Battery housing of a wheeled robot; other units hang on both ends. Datum: its middle at axle height; x rearward, y across, z up, in mm.

- Lid at z 55: M3 at y ±121, x ±15, ±45; at x ±66, y ±15, ±45, ±75, ±105. Cord seal 2.
- End plates at x ±70, centred on z 20.5: M3 at y 0, ±27.75, ±55.5, 22 above and below; at y ±74.55, 11 above and below. Central opening 76.6 × 30.6.
- Front: sleeves Ø24.9 × 11 at y ±55.5; M6 locks from below, leaning 15° outward, 6.25 behind the face.
- Rear: M5 at y ±55.5; M4 test port from below, y 14, 5.5 behind the face.
- Flanks at y ±113.5: M4 from inside, with an O-ring under each head, on 70 × 40 about z 10; 125 N lift each.
- M16 relief valve (0.3 bar): rear wall, y 89, z −6.
- Battery feet at z −30: M4 at x ±27, y ±75. Pack between: 120 wide, down to z −33.
- IP67. Thirty yearly.

Five faces carry threads or seals that must line up, and only 30 are needed a year, so I mill the tub from solid 6061.

The end walls and floor are 2 mm thick, the sides 2.5 mm because the lift acts there. That is too thin for threads, so a pad stands 11.5 mm out at each end, level with the lid flange. With the wall behind it there are 13.5 mm of metal: the plate screws end blind, and the 11.5 mm sleeve holes leave 2 mm closed. The lock screws open only into those sleeve holes, never into the room.

The lid screws sit in the flange, outside the O-ring groove, so they may go right through.

The pack reaches 3 mm below its own feet. Two cross ribs, from y 60 to 82 on each side, carry the feet at z −30 and leave the pack a bay down to the floor at z −38. The lower edges at both ends are bevelled by 15 mm and the outside edges rounded to 8 mm.

The model, in CadQuery:

```python
"""Centre tub."""

import math
import cadquery as cq

SHORT = 58.5
WIDE = 113.5
FLAT, BEVEL, EDGE_R = 43.5, 15, 8  # half length of the flat top and bottom, height of the bevels, edge radius
BOTTOM = -40
SPLIT = 55
FLANGE = 11.5
FLANGE_T = 5
ROOT_R, FLARE_R = 2, 5  # blends at the foot of flanges and pads, and between them
SCREW_OUT, SCREW_PITCH = 7.5, 30  # lid screws: outside the wall, and their pitch
WALL, SIDE_WALL, ROOM_R, ROOM_BEVEL = 2, 2.5, 10, 14.3  # ends and floor; the sides, which carry the grips
FLOOR = BOTTOM + WALL
RIB_Z = -30
CENTRE_RIBS = (60, 82)
VENT_AT = (89, -26.5)
VENT_HOLE = 16.2
GROOVE = {2: (2.7, 1.5), 1.5: (2, 1.15)}  # O-ring cord: groove width and depth; 25 % squeeze for cord 2, 23 % for 1.5
PITCH = {3: 0.5, 4: 0.7, 5: 0.8}  # ISO metric coarse
CLEAR = {4: 4.5}
LEAD_IN = 0.5
PORT_Z = 20.5  # height of the end plates and their openings
PLATE_R, PLATE_T, SPIGOT_U, PLATE_SCREW_R, PLATE_THREAD = 27.5, 5, 55.5, 22, 7.5
NOSE_L = 72
NOSE_W = 26
NOSE_R = 10
WINDOW_OUT = 2.3
PLATE_SEAL_OUT = 4.3
SOCKET_D = 20
SLEEVE_D = 25
SLEEVE_BORE = 11.5
SPIGOT_THREAD = 9.3
LOCK_AT = 11.25
LOCK_LEAN = 15
LOCK_THREAD = 6
LOCK_THREAD_TO = 28
TEST_U, TEST_IN = 14, 5.5  # vacuum test screw under the rear pad
RIB_THREAD = 6.7
MOUNT_Z = 10
MOUNT_HOLES = (70, 40)
CELL_L = 65
HOLDER_GRIP = 9
HOLDER_SCREW = 75
HOLDER_X = CELL_L / 2 - HOLDER_GRIP / 2 - 1


def corners(x, y):
    return [(i * x, j * y) for i in (-1, 1) for j in (-1, 1)]


def row(count, pitch):
    return [(k - (count - 1) / 2) * pitch for k in range(count)]


# 24 round the lid
LID_SCREWS = [(x, s * (WIDE + SCREW_OUT)) for s in (-1, 1) for x in row(4, SCREW_PITCH)]
LID_SCREWS += [(s * (SHORT + SCREW_OUT), y) for s in (-1, 1) for y in row(8, SCREW_PITCH)]
PLATE_SCREWS = [(u, s * PLATE_SCREW_R) for s in (-1, 1) for u in row(5, SPIGOT_U / 2)] + corners(SPIGOT_U + PLATE_SCREW_R * math.cos(math.radians(30)), PLATE_SCREW_R / 2)
SPIGOTS = [(-SPIGOT_U, 0), (SPIGOT_U, 0)]
MOUNT_SCREWS = [(x, MOUNT_Z + z) for x, z in corners(MOUNT_HOLES[0] / 2, MOUNT_HOLES[1] / 2)]
LOCK_WAYS = [(s * math.sin(math.radians(LOCK_LEAN)), -math.cos(math.radians(LOCK_LEAN))) for s in (-1, 1)]  # from each spigot to its screw


def level_face(z):
    """A face that looks up."""
    return cq.Plane(origin=(0, 0, z), xDir=(1, 0, 0), normal=(0, 0, 1))


def end_face(way, at, z=PORT_Z):
    """A face that looks forward (-1) or back (1), with y up."""
    return cq.Plane(origin=(way * at, 0, z), xDir=(0, way, 0), normal=(way, 0, 0))


def side_face(way, at=0):
    """A face that looks left (-1) or right (1), with y up."""
    return cq.Plane(origin=(0, way * at, 0), xDir=(-way, 0, 0), normal=(0, way, 0))


def lock_axes(x, out):
    """A place on each lock screw's axis, so far out from its spigot's; the normal points away from the spigot."""
    return [
        cq.Plane(origin=(x, u + out * du, PORT_Z + out * dv), xDir=(1, 0, 0), normal=(0, du, dv))
        for (u, _), (du, dv) in zip(SPIGOTS, LOCK_WAYS)
    ]


def grown(size, by):
    return size[0] + 2 * by, size[1] + 2 * by, size[2] + by


def round_nose(by):
    return grown((NOSE_L, NOSE_W, NOSE_R), by)


def round_tub(by):
    return grown((2 * SHORT, 2 * WIDE, EDGE_R), by)


def rounded(face, size, depth):
    """A rounded rectangle, (length, width, corner radius), sunk from a face to that depth."""
    length, width, radius = size
    outline = cq.Sketch().rect(length, width).vertices().fillet(radius)
    return cq.Workplane(face).placeSketch(outline).extrude(-depth)


def drilled(body, face, points, d, depth):
    return body.copyWorkplane(cq.Workplane(face)).pushPoints(points).hole(d, depth)


def tapped(body, face, points, d, depth):
    """A blind thread, with two pitches of tap drill beyond it."""
    body = drilled(body, face, points, d, depth)
    return drilled(body, face, points, d - PITCH[d], depth + 2 * PITCH[d])


def bored(body, face, points, d, depth, lead=LEAD_IN):
    body = drilled(body, face, points, d, depth)
    cone = cq.Solid.makeCone(d / 2 + lead, d / 2, lead, cq.Vector(0, 0, 0), cq.Vector(0, 0, -1))
    return body.copyWorkplane(cq.Workplane(face)).pushPoints(points).cutEach(lambda loc: cone.moved(loc), True)


def seal_groove(body, face, size, cord=1.5):
    width, depth = GROOVE[cord]
    ring = rounded(face, grown(size, width / 2), depth).cut(rounded(face, grown(size, -width / 2), depth))
    return body.cut(ring)


def hull_profile(half, rim, crown, rise):
    """Side view of the tub or its rooms, from rim to rim."""
    slope = (SHORT - FLAT) / BEVEL  # the bevel's run for each mm of rise
    right = [(half, rim), (half, crown + rise), (half - rise * slope, crown)]
    return right + [(-x, z) for x, z in reversed(right)]


def hull(profile, y0, y1, radius):
    """That profile from y0 to y1, with all edges but the rim's rounded."""
    return (
        cq.Workplane("XZ", origin=(0, y1, 0))
        .polyline(profile)
        .close()
        .extrude(y1 - y0)
        .edges("not >Z")
        .fillet(radius)
    )


def tub_rooms(ribs):
    """The room down to the ribs, and the three bays beside them: (profile, y0, y1)."""
    inside = WIDE - SIDE_WALL
    upper = hull_profile(SHORT - WALL, SPLIT, RIB_Z, ROOM_BEVEL - (RIB_Z - FLOOR))
    lower = hull_profile(SHORT - WALL, 0, FLOOR, ROOM_BEVEL)
    return [(upper, -inside, inside), (lower, -ribs[0], ribs[0]), (lower, ribs[1], inside), (lower, -inside, -ribs[1])]


def pad(face, reach, radius):
    """A pad that hangs from the flange, round below about two points at its middle height."""
    under = SPLIT - FLANGE_T - PORT_Z
    side = reach + radius
    top = side + FLARE_R + 1
    return (
        cq.Workplane(face)
        .moveTo(-top, under + FLANGE_T)
        .lineTo(top, under + FLANGE_T)
        .lineTo(top, under)
        .lineTo(side + FLARE_R, under)
        .tangentArcPoint((-FLARE_R, -FLARE_R))
        .lineTo(side, 0)
        .tangentArcPoint((-radius, -radius))
        .lineTo(-reach, -radius)
        .tangentArcPoint((-radius, radius))
        .lineTo(-side, under - FLARE_R)
        .tangentArcPoint((-FLARE_R, FLARE_R))
        .lineTo(-top, under)
        .close()
        .extrude(FLANGE)
    )


def joint_face(body, face, through):
    """What either plate needs of its pad: a window for the leads, a seal round it and fourteen threads."""
    body = body.cut(rounded(face, round_nose(WINDOW_OUT), through))
    body = seal_groove(body, face, round_nose(PLATE_SEAL_OUT))
    return tapped(body, face, PLATE_SCREWS, 3, PLATE_THREAD)


# Body, flange and pads
centre = hull(hull_profile(SHORT, SPLIT, BOTTOM, BEVEL), -WIDE, WIDE, EDGE_R)
centre = centre.union(rounded(level_face(SPLIT), round_tub(FLANGE), FLANGE_T))
for way in (-1, 1):
    centre = centre.union(pad(end_face(way, SHORT), SPIGOT_U, PLATE_R))
centre = centre.edges(
    cq.selectors.NearestToPointSelector((0, -WIDE, SPLIT - FLANGE_T))
).fillet(ROOT_R)  # runs on all round the tub

# Room and lid seal
for room in tub_rooms(CENTRE_RIBS):
    centre = centre.cut(hull(*room, ROOM_R))
centre = seal_groove(centre, level_face(SPLIT), round_tub(0.5), 2)
centre = tapped(centre, level_face(SPLIT), LID_SCREWS, 3, FLANGE_T + 1.5)

# Spigot face at the back
back = end_face(1, SHORT + FLANGE)
centre = joint_face(centre, back, FLANGE + WALL)
centre = tapped(centre, back, SPIGOTS, 5, SPIGOT_THREAD)
test_screw = (
    cq.Workplane("XY", origin=(SHORT + FLANGE - TEST_IN, TEST_U, PORT_Z - PLATE_R))
    .circle(4 / 2)
    .extrude(PLATE_R - NOSE_W / 2)
)
centre = centre.cut(test_screw)

# Socket face at the front
front = end_face(-1, SHORT + FLANGE)
centre = joint_face(centre, front, FLANGE + WALL)
centre = bored(centre, front, SPIGOTS, SLEEVE_D, SLEEVE_BORE)
for axis in lock_axes(LOCK_AT - PLATE_T - SHORT - FLANGE, LOCK_THREAD_TO):
    centre = drilled(centre, axis, [(0, 0)], LOCK_THREAD, LOCK_THREAD_TO - SOCKET_D / 2)

# Mounts, vent and cell holders
for way in (-1, 1):
    centre = drilled(centre, side_face(way, WIDE), MOUNT_SCREWS, CLEAR[4], SIDE_WALL)
centre = drilled(centre, end_face(1, SHORT), [VENT_AT], VENT_HOLE, WALL)
centre = tapped(centre, level_face(RIB_Z), corners(HOLDER_X, HOLDER_SCREW), 4, RIB_THREAD)

result = centre
```
